Anyone must be able to stop a robotic mower by striking this control from above. Heights count from the sealed lid below it. A panel lies from 18.5 to 21 mm, with an opening of 36.6 mm fore and aft by 98.6 mm, its corners 26.3 mm in radius at the rear and 8.3 mm in front. On the lid, 34 mm to either side and 1 mm ahead of the opening's middle, stand two guides of 5.6 mm bore, 13 mm high, each inside an 11 mm coil spring. A sensor under the lid reads a magnet, 8 × 3 mm, centred 4 mm ahead of the middle. Its lower face must be 6 mm above the lid at rest and 1 mm when pressed. The sensor then reads 5.7 and 15 mT, and the drives stop above 10 mT. A blow at one end must count too. Rain and sun reach it; 20,000 a year.

The magnet must travel 5 mm. I let the bar stand 9 mm above the panel, so 4 mm still show when it is pressed and a flat hand can drive it home.

It is a hollow shell with 2.2 mm walls. A flange 2.5 mm wide catches under the panel and holds it in against the springs. Two 4.4 mm pegs run loosely in the guides. Struck at one end, the bar rocks about its far flange until the near peg lands after 7 mm, and the magnet has then dropped 7 × 51.5 / 85.5 = 4.2 mm. The field grows roughly with the inverse cube of the distance, and the two readings fit a magnet 18.1 mm from the sensor at rest. At 13.9 mm it gives 5.7 × (18.1 / 13.9)³ = 12.6 mT, which is over 10, so the blow counts.

The magnet is glued into a central boss, 1 mm above its end. The boss lands on the lid and takes the blow, and the magnet never touches. The boss is hollow above the magnet, which makes its sink mark on top smaller. Its wall is still 2.75 mm thick where it meets the 2.2 mm roof, and the pegs are solid, so faint marks will show over all three; a fine texture on the top helps to hide them.

Red ASA keeps its colour in the sun, and the shape comes out of a simple two-part mould.

The part in CadQuery (millimetres):

```python
"""Stop bar, at rest. The lid's upper face lies at Z = 230; X points ahead, and the opening's middle is at X = 118, Y = 0."""

import cadquery as cq

DRAFT = 1
MAGNET = (8, 3)
MAGNET_SEAT = 4.05
LID_Z = 230
PANEL_Z = 251
PANEL_WALL = 2.5
STOP, STOP_Z, STOP_TRAVEL = (100, 136, 49, 26, 8), 260, 5
STOP_GUIDES, STOP_MAGNET, STOP_WALL = [(119, 34)], (122, 0), 2.2
STOP_MAGNET_Z = LID_Z + STOP_TRAVEL + 1


def both_sides(points):
    return [(x, side * y) for x, y in points for side in (1, -1)]


def oblong(rear, front, half, radius, front_radius, by=0):
    """The outline with its rounded corners, wider by that much all round."""
    return (
        cq.Sketch()
        .push([((rear + front) / 2, 0)])
        .rect(front - rear + 2 * by, 2 * (half + by))
        .reset()
        .vertices("<X")
        .fillet(radius + by)
        .reset()
        .vertices(">X")
        .fillet(front_radius + by)
        .reset()
    )


def pad(outline, start, end, draft=DRAFT):
    """An outline drawn from start to end; it narrows by its draft on the way."""
    return cq.Workplane("XY", origin=(0, 0, start)).placeSketch(outline).extrude(end - start, taper=draft)


def pins(places, start, end, diameter, draft=0.6):
    """Bosses with that diameter at start; they narrow by their draft towards end."""
    return (
        cq.Workplane("XY", origin=(0, 0, start))
        .pushPoints(places)
        .circle(diameter / 2)
        .extrude(end - start, taper=draft)
    )


ROOF_Z = PANEL_Z - PANEL_WALL

foot, roof = ROOF_Z - STOP_WALL, STOP_Z - STOP_WALL
seat = STOP_MAGNET_Z + MAGNET[1]

magnet_hole = (
    cq.Workplane("XZ", origin=(*STOP_MAGNET, 0))
    .polyline([(0, LID_Z), (MAGNET_SEAT, LID_Z), (MAGNET_SEAT, seat), (3.5, seat), (3.25, roof), (0, roof)])
    .close()
    .revolve(360, (0, 0), (0, 1))
)

bar = (
    pad(oblong(*STOP), foot, STOP_Z, 0.6)
    .faces(">Z")
    .edges()
    .fillet(2.5)
    .union(pad(oblong(*STOP, by=2.5), foot, ROOF_Z))
    .cut(pad(oblong(*STOP, by=-STOP_WALL), foot, roof, 0.6))
    .union(pins(both_sides(STOP_GUIDES), roof, LID_Z + STOP_TRAVEL + 2, 4.4))
    .union(pins([STOP_MAGNET], roof, LID_Z + STOP_TRAVEL, MAGNET[0] + 4))
    .cut(magnet_hole)
)

result = bar
```
